In a 6.35 mm mono plug the live tip must be kept apart from the grounded sleeve, and its rod held central.

Requirements, measured from the sleeve's end face:

- The sleeve is 6.3 mm outside, with a 4.7 mm bore running straight inward.
- The tip's flat base, 6.1 mm across, lies 1.5 mm outward. It is pulled against this part when the plug is assembled.
- The rod, 3 mm in diameter, runs from that base through the whole sleeve.
- At least 0.5 mm of air or plastic separates the two conductors everywhere.
- The jack's springs slide over the outside, so nothing may stand beyond the sleeve's diameter.
- Use is dry, from −20 to +65 °C, below 50 V.
- 200,000 pieces a year.

A plain washer would insulate the faces but let the rod wander toward the sleeve. This part is therefore a flanged bush, injection moulded in PA6, which is tough and slides well past the jack's springs.

The flange fills the 1.5 mm gap. At 5.9 mm across it lies just below both metal edges. The shank reaches 8 mm into the sleeve. It measures 4.65 mm under the flange, 0.05 mm less than the bore, and so centres the bush there. The bore is 3.05 mm at the inner end and centres the rod at that point.

Both surfaces need draft, 0.6° a side. They taper the same way, so the wall stays 0.7 mm thick along the shank and fills evenly. The mould parts under the flange and is gated on the inner end, where a stub stands in the free space between rod and sleeve instead of on a clamped face.

The model, in FreeCAD:

```python
"""Tip insulator. A flanged bush that centres the rod in the sleeve's bore. Bore and shank taper alike, so the wall is even."""

from math import radians, tan
import FreeCAD as App
import Part
from FreeCAD import Vector

FINE_DRAFT = 0.6  # degrees
FLANGE_D, FLANGE_T = 5.9, 1.5
SLEEVE_BORE = 4.7
ROD_D = 3
BUSH_L, BUSH_PLAY = 8, 0.05


def drafted(d, length):
    """The radius that a diameter has reached after that length of draft."""
    return d / 2 + length * tan(radians(FINE_DRAFT))


outer, inner = SLEEVE_BORE - BUSH_PLAY, ROD_D + BUSH_PLAY

# An outline of (x, radius), revolved about X.
outline = [
    Vector(FLANGE_T, drafted(inner, BUSH_L + FLANGE_T), 0),
    Vector(FLANGE_T, FLANGE_D / 2, 0),
    Vector(0, FLANGE_D / 2, 0),
    Vector(0, outer / 2, 0),
    Vector(-BUSH_L, drafted(outer, -BUSH_L), 0),
    Vector(-BUSH_L, inner / 2, 0),
]
profile = Part.Face(Part.makePolygon(outline + outline[:1]))
result = profile.revolve(Vector(0, 0, 0), Vector(1, 0, 0), 360)

Part.show(result)
```
